This plate closes the front of a desktop robot's torso and carries the motor of a 105 mm balancing wheel. Measured from the motor axis, the frame's front edge is 56 mm wide and runs from 32.5 mm below to 34.5 mm above, with holes for 2 mm screws 21 mm to each side, 28.5 mm below and 30 mm above. The motor sits behind, with a 44 mm square flange, a 12 mm pilot 2.5 mm long and M3 threads on a 36.5 mm square; the wheel's hub turns from 5 mm ahead of the frame's edge. A circuit board, its underside 34.5 mm above the axis, needs support and two screws 10.5 mm to each side, 3.5 mm behind that edge, where the frame's corner blocks leave 35 mm between them. A push on the wheel tilts the motor with 2.5 N m. Two are needed a year, for indoor use.

The plate has to hold the motor square and give the board a shelf. I print it in PETG, front face down, so that the face comes out flat and the shelf stands up without support.

It is 56 × 68.5 mm and 3 mm thick, which leaves 2 mm to the turning hub. A 12.2 mm hole with a 0.4 mm lead-in centres the motor's pilot, and 3.4 mm holes pass its M3 screws. The frame's screws sit in recesses 1 mm deep, over 2 mm of plate. When the wheel is pushed at one side of its rim, 2.5 N m over the 49 mm from one edge to the far screws is 51 N, or 26 N a screw.

The shelf is 34.6 mm wide, so it slips between the corner blocks, and 7 mm deep and high. Its two 1.6 mm holes take the board's tapping screws. These enter along the layers, the weak way, but they carry only the board.

The model, in FreeCAD:

```python
"""Front plate. Carries the motor. It lies on its back: x and y are the torso's x and height, with the motor axis at x = 0, y = 62, and the back is z = 0."""

import FreeCAD as App
import Part
from FreeCAD import Vector

PILOT_D, CLEAR_D, HEAD_SEAT_D = 1.6, 2.3, 4.2  # for 2 mm tapping screws
PILOT_PLAY, LEAD_IN = 0.2, 0.4  # of printed seats
TORSO_WIDTH, TORSO_FRONT = 56, -27
TORSO_WALL = 2.5
TORSO_TOP = 96.5
BLOCK = 8  # corner blocks and sill
PLATE_BOTTOM, PLATE_THICK, PLATE_SEAT = 28, 3, 2
PLATE_SCREWS = [(x, z) for x in (-21, 21) for z in (33.5, 92)]
WHEEL_Z = 62
MOTOR_HOLES = 36.5
MOTOR_PILOT_D = 12
DECK_HOLES = [(-10.5, -23.5), (10.5, -23.5), (-21.5, 27.5), (21.5, 27.5)]

plate = Part.makeBox(TORSO_WIDTH, TORSO_TOP - PLATE_BOTTOM, PLATE_THICK, Vector(-TORSO_WIDTH / 2, PLATE_BOTTOM, 0))

# ledge under the power board
ledge_width = TORSO_WIDTH - 2 * (TORSO_WALL + BLOCK) - 0.4
ledge_size = BLOCK - 1
ledge = Part.makeBox(ledge_width, ledge_size, ledge_size, Vector(-ledge_width / 2, TORSO_TOP - ledge_size, -ledge_size))
plate = plate.fuse(ledge).removeSplitter()

holes = []
for x in (-MOTOR_HOLES / 2, MOTOR_HOLES / 2):
    for y in (WHEEL_Z - MOTOR_HOLES / 2, WHEEL_Z + MOTOR_HOLES / 2):
        holes.append(Part.makeCylinder(3.4 / 2, PLATE_THICK + 2, Vector(x, y, -1)))

pilot_r = (MOTOR_PILOT_D + PILOT_PLAY) / 2
holes.append(Part.makeCylinder(pilot_r, PLATE_THICK + 2, Vector(0, WHEEL_Z, -1)))
holes.append(Part.makeCone(pilot_r + LEAD_IN, pilot_r, LEAD_IN, Vector(0, WHEEL_Z, 0)))

for x, z in PLATE_SCREWS:
    holes.append(Part.makeCylinder(CLEAR_D / 2, PLATE_THICK + 2, Vector(x, z, -1)))
    holes.append(Part.makeCylinder(HEAD_SEAT_D / 2, PLATE_THICK - PLATE_SEAT, Vector(x, z, PLATE_SEAT)))

for x, y in DECK_HOLES[:2]:
    holes.append(Part.makeCylinder(PILOT_D / 2, BLOCK, Vector(x, TORSO_TOP, TORSO_FRONT - y), Vector(0, -1, 0)))

for hole in holes:
    plate = plate.cut(hole)

result = plate
Part.show(result)
```
